- The driven gear in a toy robot's wheel drive: 32 turns of the worm give one turn of the axle.
- Worm: acetal, single start, right hand, module 0.3, pressure angle 14.5 degrees, pitch diameter 4.2 mm. Its axis crosses 6.95 mm from this gear's axis.
- Along the axle, from the worm's axis, outward positive: inner bearing's face at −2.3 mm; a 2.2 mm collar on the axle starts at +2.55; outer bearing's face at +2.7, with a 2.35 mm hole.
- Axle: 1.5 mm steel, knurled up to 1.7 mm at this seat.
- The gear also stops the axle from moving outward, against the outer bearing.
- Room for the rim: 5.45 mm radius, 1.6 mm either side of the worm's axis.
- Torque: 0.35 mN·m running and 1.3 stalled. When a child pushes the robot along, 87 mN·m, with two teeth in mesh.
- Greased, indoors. 400,000 a year, two per robot.

The ratio and the single-start worm fix 32 teeth, so the pitch diameter is 9.6 mm and the tips reach 10.2 mm. I drew it for PA6, which runs well on acetal but is too weak for the push, as the next sum shows.

The push is the hard case: 87 / 4.8 = 18 N at the pitch circle, 9 N on each of two teeth. One of the two can bear near its tip, 0.72 mm above the root. With a face 2.4 mm wide and a root 0.43 mm thick, that gives 6 × 9 × 0.72 / (2.4 × 0.43²) = about 87 MPa, and moist PA6 yields at about 45. So the teeth as drawn are too weak for the push, by nearly half. Before the gear is made, the material must change to PA6 with 30% glass, which stands about 110 MPa moist, and the sharp tooth roots need a 0.15 mm radius. The weakest section then lies 0.12 mm higher, where the tooth is 0.45 mm thick: 6 × 9 × 0.6 / (2.4 × 0.45²) = about 67 MPa. Glass is harder on the acetal worm, but running puts only 0.07 N on the teeth. It still needs a test.

Each tooth is 0.05 mm thinner than nominal, for backlash. The pitch circles add up to a distance of 6.9 mm, so the 6.95 mm leaves a little room for the nylon to swell.

The 3.4 mm hub is pressed up to the axle's collar. Its outer end stands 0.15 mm from the bearing and overlaps the hole by half a millimetre all round, so it takes the thrust. The inner end stops 0.7 mm short of the other bearing. The gate goes there: its scar touches nothing, and filling from near the middle keeps the teeth round.

The part in FreeCAD (millimetres):

```python
"""Worm wheel. Involute teeth, with a gap on +x; the hub's outer end is its thrust face, and its inner end runs free, with room for the gate's scar."""

import math
import FreeCAD as App
import Part
from FreeCAD import Vector

AXLE_D = 1.5
AXLE_PRESS = 0.015
COLLAR_X = 13.75
MODULE, TEETH, PRESSURE_ANGLE, DEDENDUM, BACKLASH = 0.3, 32, 14.5, 1.4, 0.05  # the backlash comes off worm and wheel alike
GEAR_X, GEAR_W, GEAR_HUB_D, GATE_ROOM = 11.2, 2.4, 3.4, 0.7
GEAR_R = MODULE * TEETH / 2
LEAD = math.pi * MODULE
INNER_BEARING_X = 8.9

alpha = math.radians(PRESSURE_ANGLE)
base, root, tip = GEAR_R * math.cos(alpha), GEAR_R - DEDENDUM * MODULE, GEAR_R + MODULE
involute = lambda angle: math.tan(angle) - angle

def flank(radius, side):
    turn = (LEAD / 2 - BACKLASH) / (2 * GEAR_R) + involute(alpha) - involute(math.acos(min(base / radius, 1)))
    return Vector(radius * math.cos(turn), side * radius * math.sin(turn), -GEAR_W / 2)

def turned(point, pitches):
    return App.Rotation(Vector(0, 0, 1), pitches * 360 / TEETH).multVec(point)

# each tooth runs counterclockwise, and ends with the root arc to the next one
tooth = [flank(r, -1) for r in (root, base, GEAR_R, tip)] + [flank(r, 1) for r in (tip, GEAR_R, base, root)]
tooth += [turned(Vector(root, 0, -GEAR_W / 2), 0.5), turned(tooth[0], 1)]
edges = []
for i in range(TEETH):
    p = [turned(point, i + 0.5) for point in tooth]
    edges += [
        Part.LineSegment(p[0], p[1]).toShape(),
        Part.Arc(p[1], p[2], p[3]).toShape(),
        Part.LineSegment(p[3], p[4]).toShape(),
        Part.Arc(p[4], p[5], p[6]).toShape(),
        Part.LineSegment(p[6], p[7]).toShape(),
        Part.Arc(p[7], p[8], p[9]).toShape(),
    ]
wheel = Part.Face(Part.Wire(edges)).extrude(Vector(0, 0, GEAR_W))

hub_top = COLLAR_X - GEAR_X
hub_length = COLLAR_X - INNER_BEARING_X - GATE_ROOM
hub_bottom = Vector(0, 0, hub_top - hub_length)
bore_r = (AXLE_D - AXLE_PRESS) / 2
wheel = wheel.fuse(Part.makeCylinder(GEAR_HUB_D / 2, hub_length, hub_bottom))
wheel = wheel.cut(Part.makeCylinder(bore_r, hub_length + 2, hub_bottom - Vector(0, 0, 1)))
rims = [e for e in wheel.Edges if isinstance(e.Curve, Part.Circle) and abs(e.Curve.Radius - bore_r) < 1e-6]
wheel = wheel.makeChamfer(0.2, rims)

result = wheel
Part.show(result)
```
